A toy drone's camera sends its picture through a 2.4 GHz aerial that sticks out behind the case. We need the tube that carries and protects it, 300,000 a year.

Take the outer face of the case's rear wall as zero, rearward positive. The wall is 0.92 mm thick. The tube passes it through a 6.85 mm hole that is split along its middle, half in each part of the case. Inside, a rib stands 2.2 mm ahead of zero.

The aerial's sleeve is 4.26 mm across and runs from −2.1 to 24.5 mm. A 1 mm rod continues from its rear end, and a thin coaxial lead joins it at the front. A separate cap will close the rear end.

Children will pull and bend the thing, and it must not come out or turn loosely. The material round the aerial must let radio waves through.

Since the hole is split, the tube can be trapped when the case closes, with no screw or glue. A 7.6 mm flange, 0.92 mm thick, sits inside the rear wall and is too large for the hole, so pulling cannot draw the tube out. The rib ahead keeps it from being pushed in.

The neck is 6.9 mm across where it passes the wall, 0.05 mm more than the hole, so the two halves nip it and it does not rattle.

ABS lets radio waves through and moulds well in this shape. Outside and bore both taper by about 0.7° a side, from 6.9 mm at the neck to 6.3 mm at the end. The core pin draws out easily and the wall stays near 0.9 mm. The bore is 4.46 mm at its narrow rear end, 0.2 mm more than the sleeve, so the aerial slides in from the flange end. The tube is 26.6 mm long and covers the whole sleeve.

The part in build123d (millimetres):

```python
"""Aerial tube. Its axis is Y, rearward positive; the outer face of the case's rear wall, the brief's zero, is at Y = 20.5."""

import math
from build123d import *

WALL = 0.92
DRAFT = 1.0
CASE_ROWS = [(-28, 11.9, 9.5), (-19.5, 12.6, 10.1), (-9, 12.8, 9.6), (2, 12.4, 8.2), (11, 11.7, 6.7), (17, 9.7, 5.5), (20.5, 6.8, 4.8)]
TUBE_D = 6.9
TUBE_TIP_D = 6.3
TUBE_END = 45


def tan(degrees):
    return math.tan(math.radians(degrees))


def pin(x, y, root, tip, d, draft=DRAFT):
    """An upright pin, boss or cored hole: d across at its tip, wider toward its root."""
    length = abs(tip - root)
    stand = Plane((x, y, root), z_dir=(0, 0, tip - root))
    return Solid.make_cone(d / 2 + length * tan(draft), d / 2, length, stand) if draft else Solid.make_cylinder(d / 2, length, stand)


def along_y(x, z, y0, y1, d, draft=0.0):
    """A pin or hole along Y: d across at y1."""
    return pin(x, -z, y0, y1, d, draft).rotate(Axis.X, -90)


TUBE_NECK = CASE_ROWS[-1][0] - WALL - 0.25
TUBE_LEAN = math.degrees(math.atan((TUBE_D - TUBE_TIP_D) / 2 / (TUBE_END - TUBE_NECK - 2)))

with BuildPart() as tube:
    add([along_y(0, 0, TUBE_NECK + 2, TUBE_END, TUBE_TIP_D, TUBE_LEAN), along_y(0, 0, TUBE_NECK, TUBE_NECK + 2, TUBE_D)])
    add(along_y(0, 0, TUBE_NECK - WALL, TUBE_NECK, TUBE_D + 0.7))  # flange inside the rear wall
    add(along_y(0, 0, TUBE_NECK - WALL, TUBE_END, TUBE_TIP_D - 2 * WALL, TUBE_LEAN), mode=Mode.SUBTRACT)

result = tube.part
```
